- Sets how fast trapped air leaves the end of an air cylinder, and so how hard the piston is braked.
- Datum: the cap's top face, depths downwards.
- The hole in the aluminium cap: 6 mm bore from 3.5 to 8.5 mm; M4 x 0.5 thread to 13.5 mm; 3.5 mm hole to 15.5 mm; then a 2 mm hole whose edge is the seat.
- Air arrives by a 1.5 mm drilling at 13 mm and leaves through the seat.
- A fixed ring above, its underside at 3.5 mm, has a 4.2 mm hole and limits the way out.
- An O-ring, 4.2 x 1 mm, seals the 6 mm bore.
- Turned by hand under 10 bar, proof 20 bar; it must keep its setting and never rise above the top face.
- 16,000 a year.

The flow has to change gently, so I use a slim cone of 30° included angle, from 2.6 mm down to 1 mm. It shuts on the 2 mm seat when the collar's top is 5 mm deep. The ring above stops the collar at 3.5 mm. That is 1.5 mm of lift, or three turns. Fully open, the gap is about 2.0 mm², a little more than the 1.8 mm² drilling, so the whole useful range is there.

The 4 mm head passes through the ring and is 3.2 mm long. A head of 3.5 mm would be just level with the top face at full lift, with nothing to spare: with ±0.1 mm on the head and ±0.1 mm on the ring's depth it could stand 0.2 mm proud, which is not allowed. At 3.2 mm it stays at least 0.1 mm below the face. It has a socket for a 2 mm hexagon key.

The collar is 5.85 mm. Its groove root of 4.4 mm leaves 0.8 mm for the 1 mm cord, a squeeze of 20%, and that friction also holds the setting. At 20 bar the air lifts the needle with 57 N, which the thread carries.

Brass C360 turns cleanly and runs well in an aluminium thread.

The part in build123d (millimetres):

```python
"""Cushion needle. z = 0 is the top of the collar, which the retainer stops."""

from math import radians, tan
from build123d import *

RETAINER_DEPTH = 3.5
NEEDLE_BORE = 6
NEEDLE = 4
SEAT = 2
SEAT_DEPTH = 15.5
NEEDLE_HEAD, NEEDLE_KEY, NEEDLE_SOCKET = 4, 2.05, 3
NEEDLE_HEAD_LENGTH = RETAINER_DEPTH - 0.3  # stays below the cap's top face at full lift
NEEDLE_IN, NEEDLE_OUT = 1, 0.5  # travel in and out from a setting with the collar's top 4 mm below the cap's top face
COLLAR, COLLAR_LENGTH = NEEDLE_BORE - 0.15, 2.8
NEEDLE_GROOVE = (4.4, 1.4)
NEEDLE_NECK, NEEDLE_THREAD = (3.2, 1), 4.5
STEM, TIP, TIP_ANGLE = 2.6, 1, 15
COLLAR_DEPTH = RETAINER_DEPTH + NEEDLE_OUT
COLLAR_LAND = (COLLAR_LENGTH - NEEDLE_GROOVE[1]) / 2
THREAD_TOP = -COLLAR_LENGTH - NEEDLE_NECK[1]
THREAD_END = THREAD_TOP - NEEDLE_THREAD
CONE_Z = COLLAR_DEPTH + NEEDLE_IN - SEAT_DEPTH + (STEM - SEAT) / 2 / tan(radians(TIP_ANGLE))
TIP_Z = CONE_Z - (STEM - TIP) / 2 / tan(radians(TIP_ANGLE))
BREAK = 0.3  # edge break
PILOT_OVER, CHIP_ROOM = 0.05, 0.6  # the pilot hole of a broached socket
CUT = Mode.SUBTRACT


def disc(d, z0, z1, mode=Mode.ADD):
    """Adds or cuts a round step on the axis."""
    with Locations((0, 0, (z0 + z1) / 2)):
        Cylinder(d / 2, abs(z1 - z0), mode=mode)


def cone(d0, z0, d1, z1, mode=Mode.ADD):
    """Adds or cuts a taper on the axis, from z0 up to z1."""
    with Locations((0, 0, (z0 + z1) / 2)):
        Cone(d0 / 2, d1 / 2, z1 - z0, mode=mode)


def rims(piece, *places):
    """The round edges at the given (diameter, z)."""
    return [e for e in piece.edges().filter_by(GeomType.CIRCLE) for d, z in places if (e.arc_center - Vector(0, 0, z)).length + abs(2 * e.radius - d) < 1e-3]


with BuildPart() as needle:
    disc(NEEDLE_HEAD, 0, NEEDLE_HEAD_LENGTH)
    disc(COLLAR, -COLLAR_LAND, 0)
    disc(NEEDLE_GROOVE[0], COLLAR_LAND - COLLAR_LENGTH, -COLLAR_LAND)
    disc(COLLAR, -COLLAR_LENGTH, COLLAR_LAND - COLLAR_LENGTH)
    disc(NEEDLE_NECK[0], THREAD_TOP, -COLLAR_LENGTH)
    disc(NEEDLE, THREAD_END, THREAD_TOP)
    disc(STEM, CONE_Z, THREAD_END)
    cone(TIP, TIP_Z, STEM, CONE_Z)
    chamfer(rims(needle, (NEEDLE_HEAD, NEEDLE_HEAD_LENGTH), (NEEDLE, THREAD_END)), BREAK)
    with BuildSketch(Plane.XY.offset(NEEDLE_HEAD_LENGTH)):
        RegularPolygon(NEEDLE_KEY / 2, 6, major_radius=False)
    extrude(amount=-NEEDLE_SOCKET, mode=CUT)
    disc(NEEDLE_KEY + PILOT_OVER, NEEDLE_HEAD_LENGTH - NEEDLE_SOCKET - CHIP_ROOM, NEEDLE_HEAD_LENGTH, CUT)

result = needle.part
```
